Operators read the transformer's output on this door without opening it. It carries three voltmeters and three lamps, one of each per phase, and a rating plate.

It lies flush in an opening 380 mm wide and 910 high, whose middle is the datum. Two surface hinges have their pins 189 to the left, 350 above and below the middle. Their leaves are 60 high, reach 30 in from the pin, and take M6 screws 18 in from it, 36 apart. The lock sits 131 to the right at mid-height, with a body 28 x 136 under a face 36 x 144. When shut, the door bears on a lip along the right edge, 18 behind the cabinet's face and 12 wide.

The meters have 75 mm square bodies and 80 mm bezels. The lamps are standard 22 mm units with 29 mm heads. The plate is 105 x 85, with 3 mm rivets on 96 x 76. Live parts lie behind, so the door locks, and a strap earths it from an M6 weld stud on its back, 129 to the left of the middle and 270 below. 300 a year, indoors.

The door is a shallow pan, 376 x 906 mm, with 2 mm of air all round. Its four edges turn back to a depth of 18 mm. They stiffen the 1.5 mm sheet, and as the right one bears on the lip, the face comes flush with the cabinet. It is DC01, laser cut and bent. The earth stud is then welded on, and masked while the door is powder coated, so that the strap's lug meets bare metal.

The meters sit in a row 265 mm above the middle, which puts their bezels 15 mm below the upper hinge. Their 76 mm square cut-outs are at 108 mm centres, so 32 mm of sheet remains between them. Each lamp has its 22.5 mm hole 125 mm under its own meter, so a phase reads as one column. The plate's four rivet holes are lower still, beside the lock.

The lock's cut-out is 28.5 x 136.5 mm, a close fit on the body and hidden by its face. The hinge screws get 6.6 mm holes.

The part in CadQuery (millimetres):

```python
"""Left door, drawn lying face up: from its middle x runs to the right and y up the door, so the heights named _Z lie along y."""

import cadquery as cq

SKIN = 1.5
CLEAR = {3: 3.2, 4: 4.5, 5: 5.5, 6: 6.6, 8: 9, 10: 11, 12: 13.5}  # clearance holes
WIDTH = 900
HEIGHT = 1000
BORDER, POST, GAP = 45, 50, 2
OPEN_W, OPEN_H = (WIDTH - POST) / 2 - BORDER, HEIGHT - 2 * BORDER
DOOR_X = (POST + OPEN_W) / 2
DOOR_DEEP = 18
HINGE_HOLES = 36
HINGE_Z = 350
HINGE_X = WIDTH / 2 - BORDER - GAP / 2
LOCK_X = 84
LOCK_BODY = (28, 136, 14)
METER_PITCH = 108
METER_Z = 265
METER_BODY = 75
LAMP_Z = 140
LAMP_HOLE = 22.5
TAG_Z = 12
TAG_RIVETS = (96, 76)
SIGNS = (-1, 1)


def channel(plane, t, width, depth):
    """U section with its back on the x axis, hanging down."""
    x, r = width / 2, 2 * t
    return (
        cq.Workplane(plane)
        .moveTo(-x, -depth)
        .vLineTo(-r)
        .tangentArcPoint((r, r))
        .hLineTo(x - r)
        .tangentArcPoint((r, -r))
        .vLineTo(-depth)
        .hLineTo(x - t)
        .vLineTo(-r)
        .tangentArcPoint((-t, t))
        .hLineTo(r - x)
        .tangentArcPoint((-t, -t))
        .vLineTo(-depth)
        .close()
    )


def door_blank(side):
    """A pan with holes for hinges and lock; side is -1 for the left door."""
    width, height = OPEN_W - 2 * GAP, OPEN_H - 2 * GAP
    sides = channel("XZ", SKIN, width, DOOR_DEEP).extrude(height / 2 - 2 * SKIN, both=True)
    ends = channel("YZ", SKIN, height, DOOR_DEEP).extrude(width / 2 - 2 * SKIN, both=True)
    hinge_x = side * (HINGE_X - HINGE_HOLES / 2 - DOOR_X)
    return (
        sides.union(ends)
        .faces(">Z")
        .workplane(origin=(0, 0, 0))
        .pushPoints([(hinge_x, s * HINGE_Z + e * HINGE_HOLES / 2) for s in SIGNS for e in SIGNS])
        .hole(CLEAR[6], SKIN)
        .faces(">Z")
        .workplane(origin=(side * (LOCK_X - DOOR_X), 0, 0))
        .rect(LOCK_BODY[0] + 0.5, LOCK_BODY[1] + 0.5)
        .cutBlind(-SKIN)
    )


result = (
    door_blank(-1)
    .faces(">Z")
    .workplane(origin=(0, METER_Z, 0))
    .rarray(METER_PITCH, 1, 3, 1)
    .rect(METER_BODY + 1, METER_BODY + 1)
    .cutBlind(-SKIN)
    .faces(">Z")
    .workplane(origin=(0, LAMP_Z, 0))
    .rarray(METER_PITCH, 1, 3, 1)
    .hole(LAMP_HOLE, SKIN)
    .faces(">Z")
    .workplane(origin=(0, TAG_Z, 0))
    .rarray(*TAG_RIVETS, 2, 2)
    .hole(CLEAR[3], SKIN)
)
```
